- Job: carries an occupant's feet, on one side of a two-seat hover aircraft's cabin.
- Datum: x aft from the cabin's front face, y out from the centreline.
- Two cross beams, 40 wide, support it from below at x = 200 and 600. They end at y = 500.
- A keel's side face stands at y = 160, with weld beads along its foot.
- The cabin skin's inner face lies at about y = 542, 628 and 672 at x = 40, 390 and 740.
- The front bulkhead and its fittings reach x = 28. A seat beam starts at x = 760.
- Load: 1,115 N from one foot.
- Dry cabin, some dirt.
- Four a year: a left and a right one in each of two aircraft.

The floor only has to bridge two beams, 360 mm apart face to face, and reach a little past them. I rout it from 12 mm birch plywood and paint it. Plywood is light, bonds straight to the beams and needs no tool.

The worst step is on the rear outer corner, 200 mm from the end of its beam. There 1,115 N gives 223 N·m. Across the 360 mm of panel at the beam's end that is 223,000 / 8,640 = 26 MPa. Birch plywood breaks at about 40 MPa along its face grain and 30 across, but can break at about 20 when bent aslant. So the face grain must point from the beam's end to that corner, 53° from the x axis, and then it bears this with little to spare. A step midway between the beams does bend it aslant, but 100 N·m across 450 mm of panel is only 9 MPa. Softwood plywood can break below 26 MPa, so it won't do.

The inner edge is straight at y = 166, which leaves 6 mm for the keel's weld beads. The outer edge is a curve through y = 530, 618 and 660, about 11 mm inside the skin, so the skin can go on later without trimming. The ends at x = 40 and 740 clear the front fittings and the seat beam.

It has no holes and no top or bottom. The same piece turned over fits the other side.

The model, in CadQuery:

```python
"""Floor."""

import cadquery as cq

PANEL = 12
FLOOR_GAP = 6
FLOOR_EDGE = [(40, 530), (390, 618), (740, 660)]
FRAME_Y = 140
TUBE = 40
FRAME_OUT = FRAME_Y + TUBE / 2

inner = FRAME_OUT + FLOOR_GAP
result = (
    cq.Workplane("XY")
    .moveTo(*FLOOR_EDGE[0])
    .spline(FLOOR_EDGE[1:], includeCurrent=True)
    .lineTo(FLOOR_EDGE[-1][0], inner)
    .lineTo(FLOOR_EDGE[0][0], inner)
    .close()
    .extrude(PANEL)
)
```
